Each driven wheel of a robotic mower needs a support that carries its 12 mm shaft outside a sealed chassis, in mud and spray; 40,000 are made a year. Measured outward from the seat, the tyre's middle lies at 60 mm, where a 250 mm wheel brings 196 N upward and 157 N sideways at the tread. The seat is four chassis bosses for 4.2 mm screws at ±43 along and ±17 up, around a 72 × 46 port with a 4 mm foam gasket squeezed to 2.7. Two 6001 bearings (12 × 28 × 8) and a 30 × 7 lip seal go inside. On the inner face a steel motor plate is screwed on at (±27, ±9), and its screw heads stand 2.2 mm high out to radius 21.3. From 40 mm outward the wheel's hub turns around the housing with a bore of 38.8.

Side grip at the tread dominates: with the upward load it puts about 31 N m on the seat. The lower two screws, 34 mm below the upper bosses, then pull with about 500 N each.

PA6-GF30 is moulded as a 4 mm flange with a barrel and four tapering ribs. Where the barrel narrows, just outside the flange, it sees about 9 N/mm² even without the ribs. The bearings stand at 14 and 30 mm, on either side of an 8 mm shoulder where the two mould cores meet. Moulded seats would carry draft and might not line up, so both bearing seats (27.92) and the seal's seat (29.92) are bored in one set-up.

The barrel ends at 48 mm with a diameter of 36. It reaches 8 mm into the wheel's hub with a 1.3 mm gap, which keeps mud off the seal. A shallow recess on the inner face clears the motor's screw heads.

The part in FreeCAD (millimetres):

```python
"""Bearing housing."""

import math
import FreeCAD as App
import Part
from FreeCAD import Vector

WALL = 4
DRAFT = 1
HOUSING_SCREWS = (43, 17)
PLATE_SCREWS = (27, 9)
DRIVE_BEARINGS = (14, 30)
DRIVE_SEAL = 41
HOUSING_BORES = (27.92, 29.92)  # for two 6001 bearings, and for a shaft seal of 30
Z = Vector(0, 0, 1)


def oblong(length, width, radius, z):
    """A rounded rectangle about the z axis, at height z."""
    x, y = length / 2 - radius, width / 2 - radius
    corners = [(x, y, 0), (-x, y, 90), (-x, -y, 180), (x, -y, 270)]
    arcs = [Part.makeCircle(radius, Vector(a, b, z), Z, turn, turn + 90) for a, b, turn in corners]
    lines = [Part.makeLine(p.Vertexes[-1].Point, q.Vertexes[0].Point) for p, q in zip(arcs, arcs[1:] + arcs[:1])]
    return Part.Wire([edge for pair in zip(arcs, lines) for edge in pair])


def prism(length, width, radius, z0, z1, draft=DRAFT):
    """The oblong at z0, drawn up to z1; it narrows on the way by the draft."""
    inset = (z1 - z0) * math.tan(math.radians(draft))
    top = oblong(length - 2 * inset, width - 2 * inset, radius - inset, z1)
    return Part.makeLoft([oblong(length, width, radius, z0), top], True, True)


def turned(*points):
    """A solid about z from its half section (radius, z)."""
    section = Part.makePolygon([Vector(r, 0, z) for r, z in [*points, points[0]]])
    return Part.Face(section).revolve(Vector(0, 0, 0), Z, 360)


def pin(d, z0, z1, draft):
    """Diameter d at z1; it grows toward z0 by the draft."""
    height = z1 - z0
    return Part.makeCone(d / 2 + height * math.tan(math.radians(draft)), d / 2, height, Vector(0, 0, z0))


def pilot(screw, mouth, floor):
    """The cored hole of a thread-forming screw, with its lead-in."""
    r = 0.39 * screw
    return turned((0, mouth), (r + 0.5, mouth), (r, mouth + 0.7), (r - 0.01 * (floor - mouth), floor), (0, floor))


def rib(a, b, z0, z1, thick=2.4):
    """A drafted rib along x from a to b, rooted at z0."""
    inset = (z1 - z0) * math.tan(math.radians(0.6))
    half = thick / 2
    wedge = Part.makeWedge(a, z0, -half, -half + inset, a + inset, b, z1, half, half - inset, b - inset)
    return wedge.rotated(Vector(0, 0, 0), Vector(1, 0, 0), 90)


def four(spot):
    return [Vector(a * spot[0], b * spot[1], 0) for a in (1, -1) for b in (1, -1)]


inner, outer = DRIVE_BEARINGS
end, (seat, lip) = DRIVE_SEAL + 7, (d / 2 for d in HOUSING_BORES)

housing = prism(102, 58, 12, 0, WALL)
bodies = [turned((0, 0), (25.4, 0), (25.2, 6.5), (18.6, 6.5), (18, end), (0, end))]
bodies += [pin(7, 0, 14.5, 1).translated(spot) for spot in four(PLATE_SCREWS)]
envelope = turned((0, 0), (50, 0), (44, 5), (18, 29), (0, 29))
for turn in (0, 90, 180, 270):
    web = rib(16, 44 if turn % 180 == 0 else 27, 3, 30)
    bodies.append(web.rotated(Vector(0, 0, 0), Z, turn).common(envelope))
housing = housing.multiFuse(bodies).removeSplitter()

housing = housing.cut(turned(
    (0, 0), (22, 0), (21.9, 3.2), (14.5, 3.2), (14.3, 4), (14.15, inner - 0.5), (seat, inner), (seat, inner + 8), (12.85, inner + 8), (13, outer),
    (seat, outer), (seat, outer + 8), (14.3, DRIVE_SEAL), (lip, DRIVE_SEAL), (lip, end - 0.6), (15.4, end), (0, end)))
for spot in four(PLATE_SCREWS):
    housing = housing.cut(pilot(3.5, 0, 12).translated(spot))
for spot in four(HOUSING_SCREWS):
    housing = housing.cut(Part.makeCylinder(4.8 / 2, WALL, spot))

result = housing.removeSplitter()
Part.show(result)
```
